- What it does: gives the rear cover of a robot's base a fixed point to be screwed to, from outside, many times over.
- It stands on the chassis, an 8 mm steel plate that ends 6 mm short of the cover. Datum: the plate's top, and the cover's inner face 15 mm above it.
- The plate has two M4 threads, 16 mm apart, 23 mm in from the cover.
- The cover is 3 mm formed ABS. It leans inward by about 2° and is almost flat across the block: less than 0.1 mm of bow over 28 mm. Its M4 screw comes in level, 15 mm above the plate, and reaches about 7 mm past the wall.
- Free room: 30 mm inward, as far as the battery tray, 40 mm wide, 40 mm high.
- Load: about 100 N when someone tugs at the cover.
- 400 a year, indoors, out of sight.

The face towards the cover leans, so a machined block would need a slanting cut for a part that carries only 100 N. Printing in PA12 gives that face for nothing, and no tool is needed for 400 a year.

The block is 28 mm wide and 30 high, and its face leans with the wall. The wall is almost flat, so the face is bowed to a radius of 3000 mm, which is only 0.03 mm over its width. At 300 mm the ABS would bear on the middle, and about 0.3 mm would stay open at the sides. This way the screw pulls the thin ABS against a full surface without denting it. Threads in nylon wear when a cover comes off often. The block therefore has a 5.6 mm hole, 11 deep, for an M4 metal insert 8 mm long, with nearly 5 mm of nylon behind it. A 5 mm hole would be 0.6 mm too narrow for a usual M4 insert.

A foot 8 mm thick reaches 30 mm inward and takes the two chassis screws. A tug of 100 N at 15 mm height tips the block with 1.5 N m. It tips about the plate's edge, 6 mm behind the face; the screws, 17 mm further in, hold that with about 88 N. The back slopes down to the foot, which leaves the screw heads open from above.

The model, in build123d:

```python
"""Cover block. It stands on the chassis, and takes a screw of the rear cover in an insert"""

import math
from collections import namedtuple
from build123d import *

PITCH = {2: 0.4, 2.5: 0.45, 3: 0.5, 4: 0.7, 5: 0.8, 6: 1, 8: 1.25, 10: 1.5}
TAP_DRILL = {2: 1.6, 2.5: 2.05, 3: 2.5, 4: 3.3, 5: 4.2, 6: 5, 8: 6.8, 10: 8.5}
CLEARANCE = {2: 2.4, 2.5: 2.9, 3: 3.4, 4: 4.5, 5: 5.5, 6: 6.6, 8: 9, 10: 11}
COUNTERBORE = {3: 6.5, 4: 8, 5: 10, 6: 11, 8: 15}
SUNK_HEAD = 2.24  # a countersunk head, in diameters
UP = (0, 0, 1)
Bore = namedtuple("Bore", "at way d depth kind mouth through", defaults=("drill", None, True))


def face_at(origin, normal, x_dir=None):
    """A face to drill from or to screw against: its z points out of the work."""
    return Plane(origin, x_dir or ((0, 1, 0) if abs(normal[0]) > 0.9 else (1, 0, 0)), normal)


def level(z, way=1):
    """The face at height z that looks up (1) or down (-1)."""
    return face_at((0, 0, z), (0, 0, way))


def bores(face, spots, d, depth, kind="drill", mouth=None, through=True):
    return [Bore(face.from_local_coords((*p, 0)), -face.z_dir, d, depth, kind, mouth, through) for p in spots]


def clear(face, spots, thread, depth, sunk=None):
    """Through holes for screws. sunk: the depth of a counterbore, or 0 for a countersink."""
    mouth = None if sunk is None else (COUNTERBORE[thread], sunk) if sunk else (SUNK_HEAD * thread + 0.1, 0)
    return bores(face, spots, CLEARANCE[thread], depth, mouth=mouth)


def drill(holes):
    """Cuts the holes from the part in hand. A blind thread's core hole goes three pitches further."""
    tools = []
    for hole in holes:
        section = [(hole.d / 2, -0.5), (hole.d / 2, hole.depth)]
        if hole.mouth:
            wide, deep = hole.mouth[0] / 2, hole.mouth[1]
            section[:1] = [(wide, -0.5), (wide, deep), (hole.d / 2, deep)] if deep else [(wide + 0.5, -0.5), (hole.d / 2, wide - hole.d / 2)]
        if hole.kind == "tap" and not hole.through:
            section += [(TAP_DRILL[hole.d] / 2, hole.depth + extra) for extra in (0, 3 * PITCH[hole.d])]
        tool = Solid.revolve(half_section([(0, -0.5), *section, (0, section[-1][1])]), 360, Axis.Z)
        tools.append(tool.moved(Plane(hole.at, z_dir=hole.way).location))
    add(tools, mode=Mode.SUBTRACT)


def chamfered(points):
    """The corners of a closed outline, with each (r, z, chamfer) broken by that much."""
    out = []
    for k, p in enumerate(points):
        if len(p) == 2:
            out.append(p)
            continue
        for q in (points[k - 1], points[(k + 1) % len(points)]):
            share = p[2] / math.dist(p[:2], q[:2])
            out.append((p[0] + (q[0] - p[0]) * share, p[1] + (q[1] - p[1]) * share))
    return out


def half_section(points):
    """The face that is revolved about z: (r, z) corners, or (r, z, chamfer)."""
    return Face(Wire.make_polygon([(r, 0, z) for r, z in chamfered(points)]))


def outline(points, at=Plane.XY):
    """A flat face through (x, y) corners, or (x, y, radius) where a corner is rounded."""
    legs = []
    for k, p in enumerate(points):
        here, before, after = (Vector(*q[:2]) for q in (p, points[k - 1], points[(k + 1) % len(points)]))
        if len(p) == 2 or not p[2]:
            legs.append((here, None, here))
            continue
        u, v = (before - here).normalized(), (after - here).normalized()
        half = math.radians(u.get_angle(v)) / 2
        reach = p[2] / math.tan(half)
        legs.append((here + u * reach, here + (u + v).normalized() * (p[2] / math.sin(half) - p[2]), here + v * reach))
    edges = []
    for (start, middle, end), following in zip(legs, legs[1:] + legs[:1]):
        if middle is not None:
            edges.append(Edge.make_three_point_arc(start, middle, end))
        if (following[0] - end).length > 1e-6:
            edges.append(Edge.make_line(end, following[0]))
    face = Face(Wire(edges))
    return at * (face if face.normal_at().Z > 0 else -face)


COVER_BLOCK_REACH, COVER_BLOCK_W, COVER_BLOCK_H, COVER_BLOCK_BOW = 30, 28, 30, 3000
COVER_BLOCK_FOOT, COVER_BLOCK_SCREWS, INSERT = 8, [(-23, -8), (-23, 8)], (5.6, 8)  # an M4 insert: its hole's diameter, and its length


def bowed_block(section, holes=()):
    """Its face at x = 0 leans as the section does, and is bowed to a radius of COVER_BLOCK_BOW, almost flat like the cover."""
    with BuildPart() as piece:
        revolve(outline(section, Plane.XZ), Axis((-COVER_BLOCK_BOW, 0, 0), UP))
        Box(4 * COVER_BLOCK_REACH, COVER_BLOCK_W, 80, mode=Mode.INTERSECT)
        if holes:
            drill(holes)
    return piece.part


section = [(-COVER_BLOCK_REACH, 0), (0.55, 0), (-0.55, COVER_BLOCK_H), (-12, COVER_BLOCK_H), (-17, COVER_BLOCK_FOOT), (-COVER_BLOCK_REACH, COVER_BLOCK_FOOT)]

result = bowed_block(section, clear(level(COVER_BLOCK_FOOT), COVER_BLOCK_SCREWS, 4, COVER_BLOCK_FOOT) + [Bore(Vector(0.3, 0, COVER_BLOCK_H / 2), Vector(-1, 0, 0), INSERT[0], INSERT[1] + 3)])
```
